Background: in a sealed actuator a bronze nut slides 14.5 mm along a turning screw. Something must stop it from turning too. Distances run forward from the front face of the bearing housing.

Requirements:
- React 1.3 N·m from the nut in either sense, for its whole stroke.
- Nut: body 15 across; two opposite lugs, 7 wide, 8 long, 21 across their tips, with 1.6 mm fillets at their roots. They lie at 10.5 to 18.5 mm at one end of travel and 25 to 33 at the other.
- Housing: 30 across, with a 19 mm socket. A loose rubber washer lies 1.5 deep in it and must stay there. Four 2.7 mm holes on a 24.5 circle pass through, at 45° to the lugs.
- A second loose washer, 18.8 across, has its near face at 33 mm and must not wander.
- All inside a 30.5 mm bore, greased and dry.
- 1,000 a year.

A sleeve round the nut, slotted on both sides, does all three jobs. It is bored 16 for the 15 mm body. The outside is 19.5, which leaves room for M2.5 cap heads on the 24.5 circle. The slots are 7.2 wide and stop 9 mm from the housing, 1.5 beyond the lugs, so a closed ring remains behind them.

At 1.3 N·m each lug presses with about 78 N. At the open end, where the flared mouth shortens the contact, that is about 8 MPa. Hard anodising gives the bronze a hard wall to slide on.

A short pilot enters the housing's socket, centres the sleeve and stops 0.1 mm from the rear washer. The front end stops 0.5 mm from the other washer, so neither can leave its place.

It is turned from 6061 bar; one milling pass cuts both slots.

The part in build123d (millimetres):

```python
"""Limiter. Its slots keep the nut from turning, and each of its ends keeps a rubber washer in place.

X = 0 is the front face of the bearing housing; forward is -X.
"""

from math import cos, radians, sin
from build123d import *

EDGE = 0.3
SLIP = 0.04  # taken off a shaft that slides into its seat
M25_CLEAR = 2.7
STROKE = 14.5
FORK_LEAD_IN = 0.8
NUT_D = 15
NUT_L = 20
LUG_W = 7
LUG_L = 8
HOUSING_D = 30
HOUSING_PCD = 24.5
PILOT_L = 1.5
LIMITER_D, LIMITER_L, LIMITER_FLANGE = 19, STROKE + NUT_L - PILOT_L - 0.5, 2
LIMITER_SLOT_W, LIMITER_SLOT_L = LUG_W + 0.2, LUG_L + STROKE + 1


def face(points, plane=Plane.XY):
    """A flat face through the points."""
    with BuildSketch(plane) as sketch:
        with BuildLine():
            Polyline(*points, close=True)
        make_face()
    return sketch.sketch


def half_section(steps):
    """The half section of a round piece, from (x, diameter) pairs."""
    return face([(x, d / 2) for x, d in steps])


def across(x, way=1):
    """The plane across the axis at x, looking along +X or -X."""
    return Plane((x, 0, 0), x_dir=(0, 1, 0), z_dir=(way, 0, 0))


def circle_of(pcd, count, first):
    """(y, z) of holes on a pitch circle."""
    return [(pcd / 2 * cos(a), pcd / 2 * sin(a)) for a in (radians(first + 360 * k / count) for k in range(count))]


HOUSING_HOLES = circle_of(HOUSING_PCD, 4, 45)


def fork_mouth(x, half):
    """The lead-in to a gap that opens toward -X at x, seen from the side."""
    return face([(x, half + FORK_LEAD_IN), (x + half + FORK_LEAD_IN, 0), (x, -half - FORK_LEAD_IN)], Plane.XZ)


d, bore, end = LIMITER_D - 2 * SLIP, NUT_D + 1, PILOT_L - 0.1
with BuildPart() as part:
    revolve(half_section([(-LIMITER_L, bore), (-LIMITER_L, LIMITER_D + 0.5), (-LIMITER_FLANGE, LIMITER_D + 0.5), (-LIMITER_FLANGE, HOUSING_D), (0, HOUSING_D),
                          (0, d), (end - EDGE, d), (end, d - 2 * EDGE), (end, bore)]), Axis.X)
    with Locations((-LIMITER_L, 0)):
        Box(2 * LIMITER_SLOT_L, HOUSING_D, LIMITER_SLOT_W, mode=Mode.SUBTRACT)
    extrude(fork_mouth(-LIMITER_L, LIMITER_SLOT_W / 2), HOUSING_D, both=True, mode=Mode.SUBTRACT)
    with Locations(across(0)), Locations(*HOUSING_HOLES):
        Hole(M25_CLEAR / 2)

result = part.part
```
